This is the arm of a pushing nose on an overhead pallet carrier. It holds a rubber buffer ahead of the front trolley, so that it meets the steel striker plate of the carrier ahead before softer parts touch. Distances run forward from the mounting plate's front face.

- Rear: welded to the 8 mm mounting plate. Two screw heads, 18 mm wide, stand 4 mm out of that plate, 45 mm to each side and 12 mm above the middle.
- Front: an end plate for a buffer of 112 x 44 mm, starting at 364 mm.
- A 4.5 mm sensor cable comes from the left, as seen from the front, at 30 mm and must leave downward at 75 mm, protected on its way.
- Push: 2 kN at the buffer, up to 15° sideways.
- Dusty hall; 120 a year.

Two neighbours set the section. The screw heads reach 54 mm from the middle, and the buffer is 112 mm wide. A standard 120 x 60 x 3 tube is 114 mm wide inside, so it clears the heads by 3 mm a side, and the end plate across its mouth backs the whole buffer.

Strength follows easily. The push's sideways part, 0.52 kN at about 400 mm, gives 0.21 kN m; over the 26,000 mm³ that remain where the cable enters, that is 8 MPa. The tube is S355.

It is sawn square at 364 mm, so both end plates sit flat for welding. The cable runs inside. Two 20 mm holes take rubber grommets: one in the left wall at 30 mm, one in the underside at 75 mm. That is all the drilling it needs.

The model, in FreeCAD:

```python
"""Nose tube. z runs forward from the mounting plate's front face, y up, and x to the right as seen from the front."""

import FreeCAD as App
import Part
from FreeCAD import Vector

NOSE = (120, 60, 3)
NOSE_L = 364
NOSE_HOLE_AT = (30, 75)
GROMMET_HOLE = 20
X, Y, Z = Vector(1, 0, 0), Vector(0, 1, 0), Vector(0, 0, 1)


def rounded_rectangle(w, h, r):
    """Face of a rectangle with rounded corners, centred on the origin."""
    corners = ((1, 1, 0), (-1, 1, 90), (-1, -1, 180), (1, -1, 270))
    arcs = [
        Part.makeCircle(r, Vector(sx * (w / 2 - r), sy * (h / 2 - r), 0), Z, angle, angle + 90)
        for sx, sy, angle in corners
    ]
    edges = []
    for arc, following in zip(arcs, arcs[1:] + arcs[:1]):
        edges += [arc, Part.makeLine(arc.Vertexes[-1].Point, following.Vertexes[0].Point)]
    return Part.Face(Part.Wire(edges))


def hollow(w, h, wall):
    """Section of a cold-formed tube, EN 10219."""
    outer = rounded_rectangle(w, h, 2 * wall)
    inner = rounded_rectangle(w - 2 * wall, h - 2 * wall, wall)
    return outer.cut(inner).Faces[0]


w, h, wall = NOSE
tube = hollow(*NOSE).extrude(Z * NOSE_L)

# The holes go through one wall each and end inside the tube
side_hole = Part.makeCylinder(GROMMET_HOLE / 2, 2 * wall, Vector(-w / 2, 0, NOSE_HOLE_AT[0]), X)
bottom_hole = Part.makeCylinder(GROMMET_HOLE / 2, 2 * wall, Vector(0, -h / 2, NOSE_HOLE_AT[1]), Y)
tube = tube.cut(side_hole).cut(bottom_hole)

result = tube
Part.show(result)
```
